A gimbal tilts a small housing with two cameras. This is its rear half, which carries everything; a front half closes it. 60 a year.

Datum: tilt axis along x, y forward, x = 0 mid-housing.
- Tilt motor's face at x = 31: four M2.5 threads on a 20 mm circle, hollow shaft for leads.
- Cameras, 21 and 22 mm square, centred at x = −13 and +13, backs at y = −12; each has M2 threads, 4 mm deep, at z = ±7. Use M2 × 6 screws.
- A gyroscope, 14 × 14 × 3 mm, sits rigidly behind them.
- Front half: joint at y = 0, two 2.2 mm tapping screws at z = ±21.
- A fixed 3 mm pin beside the motor, 22 mm straight ahead of the axis (y = 22, z = 0), reaches in to x = 28.5. It must end travel just past +30° (lenses up) and −90°.
- The gimbal arm's face is at y = −33, with 1.4 mm screw heads.
- Motor peak: 0.2 N m.

Everything that must stay aligned is fixed to this half, so the front can come off without disturbing the cameras.

The housing is a barrel about the tilt axis, 28 mm in radius at the middle and 19 mm at its ends. It clears the arm's screw heads at every angle. Walls are 2 mm at the middle and thin to 1.75 mm near the ends, where the barrel slopes. The right end belongs wholly to this half and is 3 mm thick, with the motor's four holes and a 9 mm opening for leads.

A pillar behind each camera ends at y = −12. Its screws pass 3 mm of material, which leaves 3 mm in the camera's thread. A solid seat between the pillars holds the gyroscope, so it moves with the cameras.

Two lugs on the right end leave a 134° gap for the pin. The pin itself takes up 8°, so travel ends at +33° and −93°. At 22 mm the motor's peak presses with only 9 N.

Inner pillars and lugs make it a part to sinter in PA12.

The part in build123d (millimetres):

```python
"""Camera back."""

import functools
import math
from build123d import *

M25_CLEAR = 2.9
M2_CLEAR = 2.4
DOWEL_D = 3


def polar(radius, angle, across=0):
    """The point at that radius along a line at that angle, and so far to the left of it."""
    c, s = math.cos(math.radians(angle)), math.sin(math.radians(angle))
    return radius * c - across * s, radius * s + across * c


def ring_of(radius, count, start=0):
    return [polar(radius, start + 360 * k / count) for k in range(count)]


GIMBAL_BOLTS = ring_of(10, 4, 45)
YOKE_BORE = 9
STOP_R = 22
STOP_REACH = 24
TILT_STOPS = (-37, 97)
TILT_LUG = 20
BALL_R, BALL_END_R, BALL_HALF, BALL_WALL, BALL_END_T = 28, 19, 31, 2, 3
IMU_SIZE, IMU_Y = (14, 3, 14), -18
CAMERA_BACK = -12
THERMAL, OPTICAL = (-13, 21, 16, 17), (13, 22, 18, 19)  # x, side and depth of the body, lens diameter
CAMERA_BOLT_Z, SHELL_BOLT_Z = 7, 21
UP = (Align.CENTER, Align.CENTER, Align.MIN)
CUT = Mode.SUBTRACT


def across(y):
    """The plane square to the y axis at y; its normal points backward, to -y."""
    return Plane.XZ.offset(-y)


@functools.cache
def ball_body(wall=0.0):
    """The camera's barrel about the tilt axis; with a wall, the room inside it."""
    half = BALL_HALF - BALL_END_T * bool(wall)
    with BuildPart() as ball:
        with BuildSketch():
            with BuildLine():
                ThreePointArc((-BALL_HALF, BALL_END_R - wall), (0, BALL_R - wall), (BALL_HALF, BALL_END_R - wall))
                Polyline((BALL_HALF, BALL_END_R - wall), (BALL_HALF, 0), (-BALL_HALF, 0), (-BALL_HALF, BALL_END_R - wall))
            make_face()
            Rectangle(2 * half, 3 * BALL_R, mode=Mode.INTERSECT)
        revolve(axis=Axis.X)
    return ball.part.rotate(Axis.X, 45)


def camera_shell(front):
    """Half of the barrel. The rear half has the whole right end, on the tilt motor; the front half has the left end."""
    way = 1 if front else -1
    with BuildPart() as shell:
        with BuildSketch():
            joint = BALL_HALF - BALL_END_T
            Polygon(*[(way * x, way * y) for x, y in ((joint, BALL_R + 1), (-BALL_HALF, BALL_R + 1), (-BALL_HALF, -BALL_R), (-joint, -BALL_R), (-joint, 0), (joint, 0))], align=None)
        extrude(amount=BALL_R + 1, both=True)
        add(ball_body(), mode=Mode.INTERSECT)
        add(ball_body(BALL_WALL), mode=CUT)
        with BuildSketch(Plane.XZ):  # bosses for the two screws
            with GridLocations(0, 2 * SHELL_BOLT_Z, 1, 2):
                Circle(3.8)
        add(extrude(amount=-way * BALL_R, mode=Mode.PRIVATE) & ball_body(BALL_WALL / 2))
    return shell.part


with BuildPart() as shell:
    add(camera_shell(False))
    for x, *_ in (THERMAL, OPTICAL):  # a pillar behind each camera
        with BuildSketch(across(CAMERA_BACK)):
            with Locations((x, 0)):
                SlotCenterToCenter(2 * CAMERA_BOLT_Z, 7.5, rotation=90)
        add(extrude(amount=BALL_R, mode=Mode.PRIVATE) & ball_body(BALL_WALL / 2))
    with BuildSketch(across(IMU_Y)):  # and between them a seat for the gyroscope
        Rectangle(IMU_SIZE[0] + 6, IMU_SIZE[2] + 2)
    add(extrude(amount=BALL_R, mode=Mode.PRIVATE) & ball_body(BALL_WALL / 2))
    start, end = TILT_STOPS
    for reach, wider, mode in (((BALL_END_R - 2, STOP_REACH), TILT_LUG, Mode.ADD), ((STOP_R - DOWEL_D / 2 - 0.7, BALL_R), 0, CUT)):  # the stop pin runs between two lugs
        with BuildSketch(Plane.XY.rotated((start - wider, 0, 0))):
            with Locations((BALL_HALF, reach[0])):
                Rectangle(BALL_END_T, reach[1] - reach[0], align=(Align.MAX, Align.MIN))
        revolve(axis=Axis.X, revolution_arc=end - start + 2 * wider, mode=mode)
    bolts = [(x, CAMERA_BACK, s * CAMERA_BOLT_Z) for x, *_ in (THERMAL, OPTICAL) for s in (-1, 1)] + [(0, 0, s * SHELL_BOLT_Z) for s in (-1, 1)]
    with Locations(*[Location(at, (90, 0, 0)) for at in bolts]):
        Cylinder(M2_CLEAR / 2, BALL_R, align=UP, mode=CUT)
        with Locations((0, 0, BALL_END_T)):
            Cylinder(2.3, BALL_R, align=UP, mode=CUT)
    with BuildSketch(Plane.YZ.offset(BALL_HALF - BALL_END_T)):
        Circle(YOKE_BORE / 2)
        with Locations(*GIMBAL_BOLTS):
            Circle(M25_CLEAR / 2)
    extrude(amount=BALL_END_T, mode=CUT)

result = shell.part
```
